Four steel pins, 14 mm in diameter, stand square on the inside of a washing cabinet's left side wall and carry its lifting hood. Each has an 8 mm spigot, welded into an 8.1 mm hole in the wall. The wall is only 1 mm thick and can't hold them upright alone. Design the piece that gives each pin a second hold.

From the main pin P1, the others are at: P2, 25 mm forward and 100 up; P3, 26.5 forward and 56.8 up; P4, 15 back and 215 down.

P1 takes about 200 N across it, 58 mm from the wall. P4 takes 180 N at 47 mm. Moving parts pass 38 mm from the wall. The wall's front edge slopes at 45 degrees, 175 mm above P1 and falling forward; stay below it.

Warm cleaner at up to 50 °C sprays everywhere. The wall is powder coated with everything on it, also behind your piece, and nothing may stay wet there. We need 3,000 a year.

A pin in 1 mm sheet needs a second support at a distance. I fold a channel from 1 mm DC01, 80 mm wide, 354 high and 20 deep, and weld both its legs to the wall. P1's moment of 200 x 58 = 11,600 N mm is taken by about 600 N in the channel's face, which leaves about 400 N in the wall. Both sheets take these in their own plane, where they are stiff.

One laser program cuts all four holes at 14.1 mm, so the box also keeps the pins at their right distances. It could still slide on the wall and lean all four together, so a jig places it there before welding, and that sets them square.

A closed box would stay bare inside and hold cleaner. The ends are therefore open, and three windows let powder in and water out: two of 52 x 80 mm and one of 30 x 80, with 8 mm corner radii. They leave about 9 mm of metal or more beside each hole. The 20 mm depth keeps well clear of the moving parts.

The model, in CadQuery:

```python
"""Pivot box left."""

import math
import cadquery as cq

SKIN = 1.0  # sheet of the box and of the cabinet's wall
FRONT_PIVOT, FRONT_EYE = (370, 1175), (60, 1070)
REAR_PIVOT = (345, 1275)
HOOD_SWING = 67  # of the front rods
STRUT_FOOT = (385, 960)
ROD_W = 20
PIN_BODY = 14
STOP_ARM = 60
BUFFER_D = 16
PIVOT_BOX, PIVOT_BOX_AT = (80, 354, 20), (365, 1117)  # width, height and depth; its middle
PIVOT_WINDOWS, PIVOT_WINDOW_R = ((339, 980, 391, 1060), (339, 1075, 391, 1155), (361, 1195, 391, 1275)), 8  # from one corner to the other
SLEEVE_PLAY = 0.1


def sin(degrees):
    return math.sin(math.radians(degrees))


def cos(degrees):
    return math.cos(math.radians(degrees))


def on_front_rod(along, aside, turn):
    """(y, z) of a point beside the line of a front rod, turned about its pivot."""
    way = math.degrees(math.atan2(FRONT_EYE[1] - FRONT_PIVOT[1], FRONT_EYE[0] - FRONT_PIVOT[0])) + turn
    return FRONT_PIVOT[0] + along * cos(way) + aside * sin(way), FRONT_PIVOT[1] + along * sin(way) - aside * cos(way)


def stop_place():
    """The pin against which a front rod lies when the hood is up."""
    return on_front_rod(STOP_ARM, (ROD_W + BUFFER_D) / 2, -HOOD_SWING)


def wall_pins():
    return FRONT_PIVOT, REAR_PIVOT, stop_place(), STRUT_FOOT


def make_channel(length, width, height, t):
    """A bent channel along y, open to +z."""
    inside = (
        cq.Workplane("XY", origin=(0, 0, t))
        .box(width - 2 * t, length, height - t, centered=(True, True, False))
        .edges("|Y and <Z").fillet(t)
    )
    return (
        cq.Workplane("XY")
        .box(width, length, height, centered=(True, True, False))
        .edges("|Y and <Z").fillet(2 * t)
        .cut(inside)
    )


def make_pivot_box_right():
    """A channel, welded by both legs to the side wall; with the wall it holds each pin in two places. Through its windows and open ends
    it is coated inside, with the wall behind it, and it drains and dries. Origin: the middle of its face; z points to the wall,
    x to the cabinet's rear and y up, with P1 at (5, 58). The left box is its mirror image."""
    width, height, depth = PIVOT_BOX
    face = cq.Workplane("XY", origin=(-PIVOT_BOX_AT[0], -PIVOT_BOX_AT[1], 0))
    pins = face.pushPoints(wall_pins()).circle((PIN_BODY + SLEEVE_PLAY) / 2).extrude(SKIN)
    box = make_channel(height, width, depth, SKIN).cut(pins)
    for x0, y0, x1, y1 in PIVOT_WINDOWS:
        window = (
            face.moveTo((x0 + x1) / 2, (y0 + y1) / 2)
            .rect(x1 - x0, y1 - y0)
            .extrude(SKIN)
            .edges("|Z").fillet(PIVOT_WINDOW_R)
        )
        box = box.cut(window)
    return box


result = make_pivot_box_right().mirror("YZ")
```
